- Rear lid of an underwater electronics housing. Every cable enters through it: nineteen fittings.
- Seats on a flange 122 mm across with an 89 mm opening, which narrows to 82 mm at a depth of 6 mm. The flange has an O-ring in its face, in a groove from 93.3 to 98.7 mm diameter, and six M3 threads on a 114 mm circle.
- Each fitting has an M10 × 1 thread 15 mm long, a sealing flange of 16.5 mm and a hexagon of 14 mm across flats. It seals on the lid's outer face.
- Inside, each takes a nut 14 mm across flats and 4 mm thick, within the opening.
- Any fitting must come out with a tube spanner while its neighbours stay.
- Outside pressure 3 MPa; sea water.
- The lid must lever off without harm to the seal. It lies in a tunnel of 73 mm radius.
- 240 a year.

Nineteen fittings fit as one in the centre, six on an 18.5 mm radius and twelve on 36 mm. Neighbours then stand at least 18.5 mm apart, which leaves 2 mm between their flanges and lets a thin tube spanner pass. The outer nuts' corners reach 44.1 mm, just inside the opening's 44.5.

Thickness is bounded from both sides. The 15 mm thread less a 4 mm nut allows 11 mm at most. At 10 mm a plain disc over the opening sees 1.25 × 3 × 44.5²/10² = 74 MPa. The 10.2 mm holes leave 8.3 of 18.5 mm, so about 165 MPa, against a yield of about 240 for 6061-T6.

I mill it from plate and anodise it. Both faces stay flat, since all the seal grooves are in the neighbours. Two tabs, 22 mm wide, stand 3 mm beyond the flange's rim, so a blade can lever there, away from the seal.

CAD program (build123d, mm):

```python
"""Electronics cap."""

from collections import namedtuple
from math import cos, hypot, radians, sin
from build123d import *

CLEAR = {2: 2.4, 2.5: 2.9, 3: 3.4, 4: 4.5, 5: 5.5, 6: 6.6, 10: 10.2, 24: 24.2}  # clearance holes
Housing = namedtuple("Housing", "y z od bore length rim pcd throat nut_room face_seal cap clamp_y")
UPPER = Housing(y=0, z=196, od=110, bore=100, length=300, rim=122, pcd=114, throat=82, nut_room=89, face_seal=94, cap=10, clamp_y=132)
CAP_SCREWS = 6
TAB_OUT, TAB_W, TAB_R = 3, 22, 4
PORT_D = 10
OUTER_RING = 36
INNER_RING = 18.5
UPPER_PORTS = [(OUTER_RING, 15 + 30 * k) for k in range(12)] + [(INNER_RING, 60 * k) for k in range(6)] + [(0, 0)]  # radius, angle from +x


def polar(r, angle):
    return r * cos(radians(angle)), r * sin(radians(angle))


def cap_plan(h):
    """A disc with a tab at each side to pry it off, and its screw holes."""
    with BuildSketch() as plan:
        Circle(h.rim / 2 + TAB_OUT)
        Rectangle(2 * h.rim, TAB_W, mode=Mode.INTERSECT)
        Circle(h.rim / 2)
        fillet([v for v in plan.vertices() if abs(abs(v.Y) - TAB_W / 2) < 0.01 and hypot(v.X, v.Y) > h.rim / 2 + 1], 1)
        fillet([v for v in plan.vertices() if abs(abs(v.Y) - TAB_W / 2) < 0.01 and hypot(v.X, v.Y) < h.rim / 2 + 0.01], TAB_R * 0.6)
        with PolarLocations(h.pcd / 2, CAP_SCREWS, 90):
            Circle(CLEAR[3] / 2, mode=Mode.SUBTRACT)
    return plan.sketch


h = UPPER
ports = UPPER_PORTS

with BuildPart() as body:
    extrude(cap_plan(h), h.cap)
    for r, angle in ports:
        with Locations(polar(r, -angle)):
            Hole(CLEAR[PORT_D] / 2)

result = body.part
```
